- One of two upright rods on which a sprung wheel leg slides.
- Datum: the face against which the rod's top end is bolted (M16, from above).
- From there down: a socket 55 mm deep, a rubber stop 25 mm thick, then the leg's guide tube, 460 mm long, with a plain bush and a wiper at each end.
- The leg travels 50 mm up and 50 mm down from rest. The rod's lower end must carry a washer that stops the downward travel.
- Socket and bushes will be bored to suit the rod, in 5 mm steps up to 50 mm.
- Worst load: 3.4 kNm of bending at the socket's mouth; 2 kN pull on the washer when the wheel hangs.
- Mud, grit and copper sprays reach the rod.
- 480 a year.

Bending decides the diameter. At 35 mm, 3.4 kNm makes about 810 MPa, and at 40 mm still 540. At 45 mm it makes 380 MPa, and quenched and tempered 42CrMo4 of that size yields at 650, so I have a factor of 1.7.

The length adds up from the datum: 55 + 25 + 50 + 460 + 50 = 640 mm.

This steel is sold as ground bar at size, so the lathe only cuts to length, chamfers and threads. Both ends get an M16 thread 30 mm deep: the upper one draws the rod home, and the lower one holds the stop washer. The upper thread and its drilled core end before the socket's mouth, so the bar is solid where it bends most. The ends taper by 1 mm over 2 mm, to enter the wipers without cutting them.

Grit under a wiper would score bare steel, and sprays would rust it, so the rod is hard chromed, 15 µm thick.

The part in FreeCAD (millimetres):

```python
"""Guide rod. It stands on z = 0; its top end, which meets the brief's datum, is at z = 640."""

import FreeCAD as App
import Part
from FreeCAD import Vector

ROD_THREAD = (16, 2, 30)
PLATE_T = 15
RING_Z = 1495
YOKE_Z = RING_Z - PLATE_T
ROD_D = 45
TRAVEL = 50
SOCKET_L = 55
BUMP_L = 25
GUIDE_L = 460
GUIDE_TOP = YOKE_Z - SOCKET_L - BUMP_L - TRAVEL
ROD_L = YOKE_Z - (GUIDE_TOP - GUIDE_L - TRAVEL)


def turned(profile):
    """Revolves (radius, z) corners about z."""
    points = [Vector(r, 0, z) for r, z in profile]
    face = Part.Face(Part.makePolygon(points + points[:1]))
    return face.revolve(Vector(0, 0, 0), Vector(0, 0, 1), 360)


def tapped(d, pitch, depth, z, way):
    """The (radius, z) corners of a blind thread from the face at z, with its core hole and drill point."""
    core = (d - pitch) / 2
    return [(d / 2, z), (d / 2, z + way * depth), (core, z + way * depth), (core, z + way * (depth + 3 * pitch)), (0, z + way * (depth + 3 * pitch + 0.6 * core))]


GUIDE_ROD = [*tapped(*ROD_THREAD, 0, 1)[::-1], (ROD_D / 2 - 1, 0), (ROD_D / 2, 2), (ROD_D / 2, ROD_L - 2), (ROD_D / 2 - 1, ROD_L), *tapped(*ROD_THREAD, ROD_L, -1)]


def make_guide_rod():
    return turned(GUIDE_ROD)


result = make_guide_rod()
Part.show(result)
```
